Phase V of three in a star-connected generator that must give 48 V between lines and 36 A when warm, at 500 rpm.
- The rotor has twelve poles and gives 2.2 mWb a pole; its skew costs 4% of the voltage.
- The core is 124 mm long with 36 slots, slot 0 at 0° and then every 10°. V has slots 5, 8, 11 and so on, between radius 49.8 and 67.1. The teeth between slots are parallel-sided and 4.2 mm wide, and the slots' floor corners have a radius of 1.5 mm. Their mouths are 2.5 mm wide, their paper liners 0.18 mm thick.
- Beyond the core's faces, coil ends may fill radius 48 to 69, to 16 mm in front and 20 mm behind. From there the covers narrow the room evenly, to radius 64 at 23 mm in front and 28 mm behind. Ribs in the rear cover leave only 26.5 mm at 67.5°, 127.5°, 187.5° and 247.5°, and the earth screw's boss, 11 mm across, leaves 23.5 mm at 262.5°, radius 53.
- The start meets its lead at 25°, radius 54; the finish meets the star point at 145°, radius 56. Both joints lie 23.7 mm behind the core.
- Varnished, up to 150 °C.
- 1,500 a year.

Twelve poles at 500 rpm make 50 Hz. With 84 turns the phase gives 4.44 × 50 × 84 × 0.0022 × 0.96 = 39 V, or 68 V between open lines, and warm magnets, with what the warm winding drops at 36 A, bring that down to about 48.

The turns are twelve coils of seven in series, one for each pole, wound in one run of enamelled copper and fed through the slot mouths. Each coil spans three slots, one pole, so every slot holds two coil sides. A turn is six wires of 0.85 mm. One wire of the same 3.4 mm² would be 2.1 mm thick, stiff and a tight fit in a 2.5 mm mouth.

Outside the slots each coil is gathered into a 6.7 mm bundle that crowns 20.4 mm from the core. Eleven cross-overs pass the other phases on the rear side, in the upper and lower layer by turns. The two tails run over the crowns to their joints.

CAD program (FreeCAD, mm):

```python
"""Winding V. The origin is the middle of the core, on its axis; the rear lies toward -z, and angles run anticlockwise as seen from the front."""

from math import atan2, cos, degrees, hypot, radians, sin, tan
import FreeCAD as App
import Part
from FreeCAD import Vector

SLOTS = 36
SLOT_PITCH = 360 / SLOTS
COIL_SPAN = 3  # slots
COIL_PITCH, PHASE_COILS = COIL_SPAN * SLOT_PITCH, SLOTS // COIL_SPAN
STACK_L = 124
TOOTH_W = 4.2
WEDGE_BACK_R = 49.8
SLOT_FLOOR_R = 67.1
SLOT_FLARE = SLOT_PITCH / 2  # of each flank, between parallel-sided teeth
SLOT_CORNER_R = 1.5  # between the flanks and the flat floor
PAPER_T = 0.18  # aramid paper, class H
LINER_CUFF = 2.5
COIL_STRAIGHT = 3.5  # beyond the core's end face, from which all heights of the coil ends count
BUNDLE_D, BUNDLE_BEND_R = 6.7, 3.7  # a coil's 42 wires outside the slots
TOP_KNEE, BOTTOM_KNEE = (54, 0, 4.5), (64, COIL_PITCH, 4.5)  # a coil end's corners: radius, angle, height
TOP_CROWN, BOTTOM_CROWN = (55, 13, 17), (63, 16.5, 17)
COIL_END = 20.4
FIRST_SLOT = {"U": 3, "V": 5, "W": 7}  # 120 electrical degrees apart
LACE_ANGLES = [(k + 0.5) * SLOT_PITCH for k in range(0, SLOTS, 2)]  # at every second tooth
TAIL_D, TAIL_BEND_R = 2.1, 2  # six strands as one wire of their section
TOP_CROSSOVER = ((55, 12, 18.5), (51, 27, 19), (53.5, 42.5, 15.5))  # start, middle and end
BOTTOM_CROSSOVER = ((62.5, 16, 15), (65.5, 32.5, 20.5), (61, 46.5, 18))
TAIL_ROOTS = {"U": 0.05, "V": 0.45, "W": 0.9}  # as a share of the crown, from inside
SLEEVE_OD = 6.5
SLEEVE_L = 20
SPLICE_ID, SPLICE_L = 4.7, 10
SPLICE_SEATS = {"U": 210, "V": 90, "W": -30}  # round the splice's bore
LEAD_JOINTS = {phase: (25, 47.5 + k * SLEEVE_OD) for k, phase in enumerate(FIRST_SLOT)}  # angle and radius of each sleeve
STAR_JOINT = (145, 56)
TAIL_H, JOINT_H = COIL_END + TAIL_D / 2, COIL_END + SLEEVE_OD / 2
ORIGIN, Z_AXIS = Vector(0, 0, 0), Vector(0, 0, 1)


def polar(radius, angle, z=0):
    return Vector(radius * cos(radians(angle)), radius * sin(radians(angle)), z)


def slot_half_width(radius, inset=0):
    """At that distance along the slot's middle line."""
    return radius * tan(radians(SLOT_FLARE)) - (TOOTH_W / 2 + inset) / cos(radians(SLOT_FLARE))


def slot_room(length, inset=0, start=WEDGE_BACK_R):
    """The slot from that radius to its floor."""
    floor = SLOT_FLOOR_R - inset
    neck_v, floor_v = slot_half_width(start, inset), slot_half_width(floor, inset)
    corners = [(start, -neck_v), (floor, -floor_v), (floor, floor_v), (start, neck_v), (start, -neck_v)]
    outline = Part.makePolygon([Vector(u, v, -length / 2) for u, v in corners])
    room = Part.Face(outline).extrude(Vector(0, 0, length))
    floor_edges = [e for e in room.Edges if e.CenterOfMass.x > floor - 0.01 and e.Length > length - 0.01]
    return room.makeFillet(SLOT_CORNER_R - inset, floor_edges)


def end_point(radius, angle, height):
    """In the stator's frame: a point of the rear coil ends."""
    return polar(radius, angle, -STACK_L / 2 - height)


def joint_point(angle, radius, along=0, lift=0):
    """A point by the sleeve at that angle."""
    return end_point(radius, angle, JOINT_H + lift) + polar(along, angle + 90)


def bent_path(corners, radius):
    """Straight lines from corner to corner, with an arc of that radius at each bend."""
    edges = []
    start = corners[0]
    for before, corner, after in zip(corners, corners[1:], corners[2:]):
        back = (before - corner).normalize()
        onward = (after - corner).normalize()
        half_angle = back.getAngle(onward) / 2
        trim = radius / tan(half_angle)
        middle = corner + (back + onward).normalize() * (radius / sin(half_angle) - radius)
        arc_start, arc_end = corner + back * trim, corner + onward * trim
        edges.append(Part.makeLine(start, arc_start))
        edges.append(Part.Arc(arc_start, middle, arc_end).toShape())
        start = arc_end
    edges.append(Part.makeLine(start, corners[-1]))
    return Part.Wire(edges)


def bundle(path, d):
    first_edge = path.Edges[0]
    at = first_edge.FirstParameter
    section = Part.Circle(first_edge.valueAt(at), first_edge.tangentAt(at), d / 2)
    return path.makePipeShell([Part.Wire([section.toShape()])], True, False)


def coil_end():
    """From the top layer of slot 0, next to the air gap, over its crown to the bottom layer three slots on."""
    corners = [(*TOP_KNEE[:2], LINER_CUFF), TOP_KNEE, TOP_CROWN, BOTTOM_CROWN, BOTTOM_KNEE, (*BOTTOM_KNEE[:2], LINER_CUFF)]
    return bundle(bent_path([end_point(*corner) for corner in corners], BUNDLE_BEND_R), BUNDLE_D)


def crossover(points, angle):
    """From the coil at that angle, past the two other phases, to the like layer of the next, whose current thus runs the other way round."""
    bow = Part.Arc(*[end_point(radius, angle + onward, height) for radius, onward, height in points])
    return Part.Wire([bow.toShape()])


def tail_corners(phase):
    """Start and finish: each rises out of its coil's crown, and runs over the crowns, from stitch to stitch, into its sleeve."""
    seat = polar((SPLICE_ID - TAIL_D) / 2, SPLICE_SEATS[phase])
    start = (FIRST_SLOT[phase], *LEAD_JOINTS[phase], 0, 0, -1)
    finish = (FIRST_SLOT[phase] + COIL_SPAN, STAR_JOINT[0], STAR_JOINT[1] + seat.x, seat.y, SPLICE_L / 2, 1)
    crown = end_point(*TOP_CROWN) * (1 - TAIL_ROOTS[phase]) + end_point(*BOTTOM_CROWN) * TAIL_ROOTS[phase]
    for slot, joint, joint_r, lift, tip, way in (start, finish):
        root = slot * SLOT_PITCH + degrees(atan2(crown.y, crown.x))
        stitches = [angle for angle in LACE_ANGLES[::way] if way * root + SLOT_PITCH / 2 < way * angle < way * joint]
        yield [App.Rotation(Z_AXIS, slot * SLOT_PITCH).multVec(crown),
               *[end_point(hypot(crown.x, crown.y), angle, TAIL_H) for angle in (root, *stitches)],
               *[joint_point(joint, joint_r, way * along, lift) for along in (-SLEEVE_L / 2, tip)]]


def wire_paths(phase):
    """Eleven cross-overs, in the top and the bottom layer by turns, and two tails."""
    crossovers = [crossover(TOP_CROSSOVER if k % 2 else BOTTOM_CROSSOVER, FIRST_SLOT[phase] * SLOT_PITCH + k * COIL_PITCH) for k in range(1, PHASE_COILS)]
    return crossovers + [bent_path(corners, TAIL_BEND_R) for corners in tail_corners(phase)]


phase = "V"

first, end = FIRST_SLOT[phase] * SLOT_PITCH, coil_end()
coil = [slot_room(STACK_L + 2 * COIL_STRAIGHT, PAPER_T), end, end.mirror(ORIGIN, Z_AXIS)]
parts = [shape.rotated(ORIGIN, Z_AXIS, first + k * COIL_PITCH) for k in range(PHASE_COILS) for shape in coil]
parts += [bundle(path, TAIL_D) for path in wire_paths(phase)]

result = parts[0].multiFuse(parts[1:]).removeSplitter()
Part.show(result)
```
